Torque for a robot's forearm roll enters a hollow reducer through this gear: 23.6 N m at peak, up to 1380 rpm, both ways, in grease. The reducer's input flange is 84 mm across, with a 48 mm pilot standing 4 mm high and six M6 threads on a 70 circle. An idler of module 2 with 35 teeth runs 81 mm from the axis, its 16 mm wide teeth lying 6 to 22 mm from that flange. A second shaft, 30 mm thick, passes through the middle at another speed, and its 30 × 55 × 13 ball bearing must be carried here, put in from the side away from the flange. Quantity: 300 a year.

The centre distance gives 46 teeth, since 2 × (46 + 35) / 2 = 81. The tooth force is 23.6 / 0.046 = 513 N, light for 16 mm of face. It is the fast reversing contact that asks for hard flanks, so the gear is hobbed from 16MnCr5 and case-hardened.

A hub 84 across and 6 long brings the teeth into line with the idler and matches the flange. The bore has two steps. At the flange end, 48 mm centres the gear on the pilot. The outer 13 mm is 54.99, a light press for the ball bearing, which stops against the step. Both are ground in one holding after hardening, so the inner shaft runs true to the teeth's mounting. Six M6 clearance holes run right through between bearing and teeth, about 4 mm from the bearing's seat.

The model, in CadQuery:

```python
"""Roll gear. z = 0 is the face away from the reducer's flange, where the bearing goes in; the flange lies at z = 22."""

import math
import cadquery as cq

LEAD_IN = 0.5
SEAT = 0.01  # that of a rolling bearing's seat
BACKLASH = 0.1  # off each tooth's thickness; the shop has no gear grinder, so the flanks stay as they are hardened
CLEAR = {3: 3.4, 4: 4.5, 5: 5.5, 6: 6.6, 8: 9, 10: 11, 12: 13.5, 16: 17.5, 20: 24}


def polar(radius, angle):
    return radius * math.cos(math.radians(angle)), radius * math.sin(math.radians(angle))


def tooth_angle(module, teeth, r):
    """Half the angle that a 20 degree involute tooth fills at radius r."""
    involute, pressure = lambda a: math.tan(a) - a, math.radians(20)
    return (math.pi / 2 - BACKLASH / module) / teeth + involute(pressure) - involute(math.acos(min(module * teeth / 2 * math.cos(pressure) / r, 1)))


def tooth_flank(module, teeth):
    """(radius, half angle) at the root, at the foot of the involute, half way up it and at the tip."""
    pitch = module * teeth / 2
    root, tip = pitch - 1.25 * module, pitch + module
    foot = max(pitch * math.cos(math.radians(20)), root + 0.25 * module)
    return [(r, tooth_angle(module, teeth, max(r, foot))) for r in (root, foot, 0.55 * foot + 0.45 * tip, tip)]


def tooth_gaps(module, teeth, face):
    """The ring round a spur gear's teeth; one tooth stands on +x."""
    marks = tooth_flank(module, teeth)
    tip = marks[3][0]
    gaps = cq.Workplane("XY").circle(tip + 1)
    for k in range(teeth):
        middle = 360 * k / teeth
        up, down = ([polar(r, middle + way * math.degrees(a)) for r, a in marks] for way in (-1, 1))
        gaps = gaps.lineTo(*up[0]) if k else gaps.moveTo(*up[0])
        gaps = (
            gaps.lineTo(*up[1])
            .threePointArc(up[2], up[3])
            .threePointArc(polar(tip + 0.2, middle), down[3])
            .threePointArc(down[2], down[1])
            .lineTo(*down[0])
        )
    return gaps.close().extrude(face)


ROLL_INPUT_BOLTS = (70, 6, 30)  # circle, count, start angle
module, teeth, face = 2, 46, 16
length = face + 6
tip, hub = module * (teeth + 2) / 2, 84 / 2
seat, seat_depth, bore = (55 - SEAT) / 2, 13, 48 / 2

blank = (
    cq.Workplane("XZ")
    .polyline([
        (tip - LEAD_IN, 0),
        (tip, LEAD_IN),
        (tip, face - LEAD_IN),
        (tip - LEAD_IN, face),
        (hub, face),
        (hub, length - LEAD_IN),
        (hub - LEAD_IN, length),
        (bore + LEAD_IN, length),
        (bore, length - LEAD_IN),
        (bore, seat_depth + LEAD_IN),
        (bore + LEAD_IN, seat_depth),
        (seat, seat_depth),
        (seat, LEAD_IN),
        (seat + LEAD_IN, 0),
    ])
    .close()
    .revolve(360, (0, 0, 0), (0, 1, 0))
)

circle, count, start = ROLL_INPUT_BOLTS
result = (
    blank.cut(tooth_gaps(module, teeth, face))
    .faces("<Z")
    .workplane(origin=(0, 0, 0))
    .polarArray(circle / 2, start, 360, count)
    .hole(CLEAR[6])
)
```
